- In a 250 A breaker, each pole's short-circuit release has a fixed part, which guides the field of the load bar to a hinged armature. The armature should pull in from about 2,500 A, an estimate to be tested.
- Datum: the armature's hinge axis, which runs across the bar.
- Load bar: copper, 25 x 5 mm, upright, with its back face 10.5 mm behind the axis. Two 4 mm rivets pass through it on its centre line, 6 and 18 mm below the axis.
- Hinge: a fixed 4 mm pin. Armature and spacers fill 34 mm along it and need 1 mm of end play.
- Armature: a flat plate, its rear face 7 mm in front of the axis at rest. Its lower end, 43 mm wide from 9 mm below the axis down, swings 9 degrees back and must land flat.
- Pull: 170 N at most, with the armature saturated.
- Indoor air; 18,000 a year.

The field circles the bar, so the iron should too, except where the armature closes the path. I bend one U from 4 mm DC01, a soft steel that magnetises easily. Its web lies behind the bar and its legs reach forward past both sides.

The legs stand 35 mm apart inside, which takes the 34 mm hinge stack and its end play. The bends have a 4 mm inside radius and leave 27 mm of flat web, so the 25 mm bar seats fully.

From 3 mm below the axis the front edges of the legs slope back by 9 degrees. The armature therefore lands flat after its swing. At rest the gap at the lower end is 7 - 3.1 = 3.9 mm.

The U is 32 mm high. Its blank and the two 4.1 mm rivet holes are punched. The 4 mm pin holes are drilled in line after bending, because a bend would shift them against each other. Zinc plating protects the steel.

The part in OpenSCAD (millimetres):

```openscad
// Magnet yoke. The origin is on the armature's hinge axis, midway between the legs; x (or u) points up, y (or v) to the front, z across the bar.
// BAR_Y, MAGNET_Z, MAGNET_RIVETS and CLAPPER_PIN (y, z) are places in the breaker, where y runs from the front to the back and z up.

$fn = 96;

HALF = 112.5;
RIVET_HOLE = 4.1;
BAR_Y = 116;
BAR_T = 5;
DECK = BAR_Y + BAR_T;
CLAP = 9;
MAGNET_Z = [88, 120];
MAGNET_HALF = 17.5;
MAGNET_T = 4;
MAGNET_RIVETS = [95, 107];
CLAPPER_PIN = [110.5, 113];
CLAPPER_OFF = 7;
CLAPPER_HOLES = [4, 4.2];
MAGNET_U = [for (z = MAGNET_Z) z - CLAPPER_PIN[1]];
BAR_V = CLAPPER_PIN[0] - DECK;  // the back of the load bar, from the armature's pin
eps = 0.01;

function pole_face(u) = CLAPPER_OFF / cos(CLAP) + u * tan(CLAP);

// The side of a leg: the pole face slopes up to u = -3, then runs level.
module magnet_leg(r = 2, r_end = 1) {
    top = pole_face(-3);
    hull() {
        translate([MAGNET_U[1] - r, top - r]) circle(r);
        translate([-3 + r * tan(CLAP / 2), top - r]) circle(r);
        translate([MAGNET_U[0] + r_end, pole_face(MAGNET_U[0] + r_end) - r_end / cos(CLAP)]) circle(r_end);
        translate([MAGNET_U[0], BAR_V - MAGNET_T - eps]) square([MAGNET_U[1] - MAGNET_U[0], 1]);
    }
}

// A U's outline, filled: its closed end at x = web, with corners of radius r.
module bend(side, web, length, r) {
    hull() {
        for (s = [-1, 1])
            translate([web + r, s * (side - r)]) circle(r);
        translate([web + length - 1, -side]) square([1, 2 * side]);
    }
}

// A sheet bent to a U along x: legs inside at z = +-half, the web's outside at y = web, the legs toward +y.
module channel(half, web, length, radius = MAGNET_T, t = MAGNET_T) {
    rotate([90, 0, 90])
        linear_extrude(2 * length, center = true)
            difference() {
                bend(half + t, web, length, radius + t);
                bend(half, web + t, length, radius);
            }
}

difference() {
    intersection() {
        channel(MAGNET_HALF, BAR_V - MAGNET_T, 40);
        linear_extrude(2 * HALF, center = true) magnet_leg();
    }
    cylinder(h = 2 * HALF, d = CLAPPER_HOLES[0], center = true);
    for (z = MAGNET_RIVETS)
        translate([z - CLAPPER_PIN[1], BAR_V + eps, 0])
            rotate([90, 0, 0])
                cylinder(h = MAGNET_T + 2 * eps, d = RIVET_HOLE);
}
```
